Please design the top plate of a turntable's frame, 60 a year. It carries a slewing ring with a 560 ball track: 49 kN, 200 off centre.

Datum: table axis and the plate's underside.

- **On top:** a bearing seat, 556 / 450 across, with 14 M16 threads tapped right through on a 502 circle, the first at 12.86°.
- **Below:** side walls 600 long, 20 thick, outer faces at y ±310; a rear wall at x -290 to -278; ribs across the open +x side.
- **Also below:** an insulating plate, held by four M8 screws on a 258 circle, the first at 60°.
- **Centre:** a 60 shaft turns here. It is lowered in from above with an 80 ring on its end.
- **Grease:** a 6 mm tube passes upright at x -212, y 0.
- **Edge at x 300:** a sheet guard is bolted on by two M8 at y 35 and 205, height 10.

The deck passes the ring's load into the walls, so I keep that path short. The ball track has a radius of 280. It runs 10 inside the side walls' inner faces and directly over the rear wall. The ribs bridge the open side.

The plate is 600 x 620 x 20 in S235, which welds well. Outline, centre bore and the fourteen holes under the seat are cut first, as the seat then covers them. The other holes follow once the frame is welded and relieved, so that they line up with the machined seat.

- The 90 bore lets the 80 ring through with 5 all round.
- Fourteen holes of 17.5 lie under the seat's threads, so that the M16 tap can run out.
- Four M8 threads go right through for the insulating plate.
- A 12 hole gives the grease tube 3 all round.
- Two blind M8 threads, 16 deep, enter the edge at mid-thickness. The 20 plate leaves 6 of steel on each side of them.

The part in OpenSCAD (millimetres):

```openscad
// Deck.

$fn = 96;

CENTRE_HOLE = 90;
RING_BOLTS = 14;
INNER_PCD = 502;
PLATE_T = 20;
FRAME_L = 600;
FRAME_W = 620;
GREASE_R = 212;
GREASE_HOLE = 12;
GUARD_THREAD = 16;
GUARD_BOLTS = 170;
INSULATION_PCD = 258;
INSULATION_ANGLE = 60;
OUT_Y = 120;
PITCH_M8 = 1.25;
CLEAR_M16 = 17.5;
EPS = 0.01;

module bolt_circle(diameter, count, start = 0) {
    for (k = [0 : count - 1])
        rotate([0, 0, start + 360 * k / count])
            translate([diameter / 2, 0, 0])
                children();
}

module drill(diameter, depth) {
    translate([0, 0, -EPS])
        cylinder(d = diameter, h = depth + 2 * EPS);
}

// Blind tapped hole, drilled three pitches deeper than its thread.
module tap(size, pitch, depth) {
    core = (size - pitch) / 2;
    bottom = depth + 3 * pitch;
    rotate_extrude()
        polygon([
            [0, -EPS], [size / 2, -EPS], [size / 2, depth],
            [core, depth], [core, bottom], [0, bottom + 0.6 * core]
        ]);
}

difference() {
    translate([-FRAME_L / 2, -FRAME_W / 2, 0])
        cube([FRAME_L, FRAME_W, PLATE_T]);

    drill(CENTRE_HOLE, PLATE_T);

    // room for the tap under the seat's threads
    bolt_circle(INNER_PCD, RING_BOLTS, start = 180 / RING_BOLTS)
        drill(CLEAR_M16, PLATE_T);

    // M8
    bolt_circle(INSULATION_PCD, 4, start = INSULATION_ANGLE)
        drill(8, PLATE_T);

    translate([-GREASE_R, 0, 0])
        drill(GREASE_HOLE, PLATE_T);

    for (y = [-GUARD_BOLTS / 2, GUARD_BOLTS / 2])
        translate([FRAME_L / 2, OUT_Y + y, PLATE_T / 2])
            rotate([0, -90, 0])
                tap(8, PITCH_M8, GUARD_THREAD);
}
```
